- Job: stiffen the corner where a crawler's drive plate meets the end plate of its box beam. One piece sits at roof level and one at floor level.
- Datum: the end plate's rear face and the beam's vertical mid-plane.
- Drive plate: 40 mm thick, square to the end plate. Its near face is 78 mm inboard of the mid-plane.
- Beam: 250 mm wide, outer corners R20. Its 10 mm roof and floor are centred 95 mm above and below the beam's axis.
- Sprocket: turns on the mid-plane, 484 mm across and 25 mm thick. Its axis is 300 mm behind the datum and 35 mm below the beam's axis.
- Load: the track pulls on the mid-plane, 98 mm from the drive plate's middle, always toward the end plate, with 58 kN in either direction of travel and 159 kN in a shock. The corner sees 5.7 and 15.6 kN m.
- Mud and washing water.
- 320 a year.

The pull tries to fold the drive plate about its upright root. A flat piece lying in line with the beam's roof or floor resists this in its own plane and passes the force straight into a wall.

It is 10 mm S355, like the walls, laser cut and welded along two edges. The long edge runs 183 mm along the end plate, from the drive plate's face to where the beam's corner radius begins. The other edge runs 85 mm along the drive plate.

A straight edge between the two ends would come close to the sprocket. The free edge is therefore drawn in to a knee about 44 mm from the end plate. At the lower piece that leaves about 23 mm to the teeth. The knee has a 60 mm radius, since a sharp inner corner would start a crack under repeated load. Both ends finish blunt, 10 and 15 mm wide, so that a weld can be carried round them.

CAD program (build123d, mm):

```python
"""Root gusset. From the end plate's rear face; -y is outboard."""

from build123d import *

BEAM_W = 250
BEAM_R = 20
GUSSET_T = 10
GUSSET_NOSE = 15
ROOT_GUSSET_L, ROOT_GUSSET_KNEE, ROOT_GUSSET_R = 85, (42, -25), 60  # they flange the drive plate in line with roof and floor, and pass the sprocket's teeth
DRIVE_SEAT = -80
DRIVE_SEAT_DEPTH = 2
DRIVE_PLATE_FACE = DRIVE_SEAT + DRIVE_SEAT_DEPTH

face, tip, (knee_x, knee_out) = -DRIVE_PLATE_FACE, BEAM_R - BEAM_W / 2, ROOT_GUSSET_KNEE
with BuildPart() as gusset:
    with BuildSketch() as outline:
        Polygon((0, tip), (0, face), (-ROOT_GUSSET_L, face), (-ROOT_GUSSET_L, face - GUSSET_T), (-knee_x, -knee_out), (-GUSSET_NOSE, tip), align=None)
        fillet(outline.vertices().sort_by_distance((-knee_x, -knee_out, 0))[0], ROOT_GUSSET_R)
    extrude(amount=GUSSET_T / 2, both=True)

result = gusset.part
```
